Steam rolls out of a tunnel washer's mouth. A roof over the mouth has to gather it under an exhaust duct.

Measured out from the washer's end wall, with heights from the hall floor:

- The mouth is 230 mm wide and its top is at 1780.
- The end wall is flat up to 1960; the roof is welded to it.
- Two flat cheeks close the sides, with inner faces 340 mm apart. They are cut to the roof's outline and stop at 1810.
- A duct collar, 200 mm outside and 196 mm inside, stands upright on the roof and is welded on.
- A robot lowers pallets from 750 outward, so nothing may reach beyond 700.
- Condensate must not gather on the underside round the duct's outer side.
- Warm, wet air with detergent; no load but the duct's collar.
- 20 pieces a year.

I make the roof from one strip of 2 mm 304 sheet, 340 mm wide, laser-cut and bent twice. Such a shape needs no tool of its own, and the cheeks can be cut to the same outline.

The first 232 mm out from the wall lie level at 1940, since the upright collar wants a flat seat. Its 196 mm hole sits 117 mm out. That leaves 19 mm of sheet toward the wall and 17 mm toward the bend, so the hole isn't pulled out of round.

From there the roof falls 95 mm over 300, about 18°, so that drops run outward along the underside instead of hanging. At 532 mm out it turns straight down for 35 mm. This lip holds steam back, gives the drops an edge to leave from, and stiffens the free end. It stays well short of the robot's way.

CAD program (CadQuery, mm):

```python
"""Canopy. x counts from the washer's middle, so the end wall's outer face lies at 1268; y counts from the mouth's middle and z from the hall floor."""

import math
import cadquery as cq

BEND = 1.5  # inner bend radius, in sheet thicknesses
SKIN, PLATE = 2, 3
HALF = 1265  # to the inside of an end wall
OUTSIDE = HALF + PLATE
MOUTH_TOP = 1780
ROOF_Z = 1960
CANOPY = [(1800, 1810), (1800, 1845), (1500, 1940), (OUTSIDE, 1940)]
CANOPY_WIDE = 340
VENT_X = 1385
VENT_D = 200

# the underside of the sheet, one thickness in from CANOPY
(lip_x, lip_z), (front_x, front_z), (top_x, top_z), (back_x, back_z) = CANOPY
slope = math.atan2(top_z - front_z, front_x - top_x)
UNDERSIDE = [
    (lip_x - SKIN, lip_z),
    (front_x - SKIN, front_z - SKIN * math.tan((math.pi / 2 - slope) / 2)),
    (top_x - SKIN * math.tan(slope / 2), top_z - SKIN),
    (back_x, back_z - SKIN),
]


def bends(line):
    """Selects the edges across the sheet at the two inner corners of a line."""
    first, second = [cq.selectors.NearestToPointSelector((x, 0, z)) for x, z in line[1:3]]
    return first + second


vent = (
    cq.Workplane("XY", origin=(VENT_X, 0, MOUTH_TOP))
    .circle(VENT_D / 2 - SKIN)
    .extrude(ROOF_Z - MOUTH_TOP)
)

canopy = (
    cq.Workplane("XZ")
    .workplane(offset=-CANOPY_WIDE / 2)
    .polyline(CANOPY + UNDERSIDE[::-1])
    .close()
    .extrude(CANOPY_WIDE)
    .edges(bends(CANOPY))
    .fillet((BEND + 1) * SKIN)
    .edges(bends(UNDERSIDE))
    .fillet(BEND * SKIN)
    .cut(vent)
)

result = canopy
```
